The cam shaft that charges our breaker's closing spring carries two identical arms. One lands on the closing latch and holds the charge. The other is caught 37° later, while the breaker closes, by a plate with a round heel of 26.55 mm radius about (30, 48).

Coordinates are from the shaft's axis, y to the rear and z up. The latch's face passes through (31.4, 3.8) and slopes 20° down to the rear; the arm meets it from below. At that moment the shaft's two flats slope 35° down to the rear. The shaft is 21.94 mm across and 18.4 mm over the flats.

Along the shaft each arm has 4.7 mm of room. Latch and catch plate begin 1.3 mm from the inner end of it.

The spring drives the shaft onto the latch with 8 N·m over the last 13°. Plan for 8,000 operations, and 6,000 arms a year.

The arm takes a knock at the same spot in every operation. The latch's push acts 30 × sin 70° = 28 mm from the axis, so holding the charge takes 8 / 0.028 = 285 N. The landing adds up to 8 × 0.23 rad = 1.8 J.

The tip is a 4 mm radius centred 30 mm out. On about 2.9 mm of shared width, 285 N gives 0.418 × √(285 × 206,000 / (2.9 × 4)) = 940 MPa of contact pressure. Soft steel would dent, so the arm is case-hardened 16MnCr5, with a hard skin over a tough core.

It is laser-cut from 4 mm plate, which leaves 0.7 mm of play in its room. The hub is 30 mm across and tapers straight to the tip.

A broached hole with two flats, 18.5 mm apart, carries the torque without a key. The arm points 35° from those flats. The hole would also accept it half a turn round or turned over, so assembly must check the first arm against the latch, and that the second points the same way.

The part in build123d (millimetres):

```python
"""Stop arm. One lands on the closing latch when the spring is charged, the other on the catch plate during the closing stroke.
Drawn with the shaft's flats level; on the latch it is turned 35 degrees down from here, and points straight to the rear."""

from math import acos, asin, atan2, cos, degrees, dist, radians, sin
from build123d import *

ADD = Mode.ADD
CUT = Mode.SUBTRACT
ORIGIN, BOTH = (0, 0), (-1, 1)


def polar(centre, radius, angle):
    return centre[0] + radius * cos(radians(angle)), centre[1] + radius * sin(radians(angle))


def heading(start, end):
    return degrees(atan2(end[1] - start[1], end[0] - start[0]))


CHARGED = 325
OUTER_T = 4
STOP_ARM = 30


def side(x):
    return Plane.YZ.offset(x)


def web(a, radius_a, b, radius_b, mode=ADD):
    """Two round ends and the tangents between them: an arm, a link or a slot."""
    way, spread = heading(a, b), degrees(acos((radius_a - radius_b) / dist(a, b)))
    a1, a2, b1, b2 = (polar(p, r, way + s * spread) for p, r in ((a, radius_a), (b, radius_b)) for s in BOTH)
    add(Face(Wire([Edge.make_line(a1, b1), Edge.make_three_point_arc(b1, polar(b, radius_b, way), b2),
                   Edge.make_line(b2, a2), Edge.make_three_point_arc(a2, polar(a, -radius_a, way), a1)])), mode=mode)


def keyed_hole(d, across, mode=CUT):
    """A hole for a shaft with two flats, which lie above and below."""
    angle = degrees(asin(across / d))
    p = [polar(ORIGIN, d / 2, a) for a in (-angle, 0, angle, 180 - angle, 180, 180 + angle)]
    add(Face(Wire([Edge.make_three_point_arc(*p[:3]), Edge.make_line(p[2], p[3]), Edge.make_three_point_arc(*p[3:]), Edge.make_line(p[5], p[0])])), mode=mode)


with BuildPart() as arm:
    with BuildSketch(side(0)):
        web(ORIGIN, 15, polar(ORIGIN, STOP_ARM, -CHARGED), 4)
        keyed_hole(22, 18.5)
    extrude(amount=OUTER_T)

result = arm.part
```
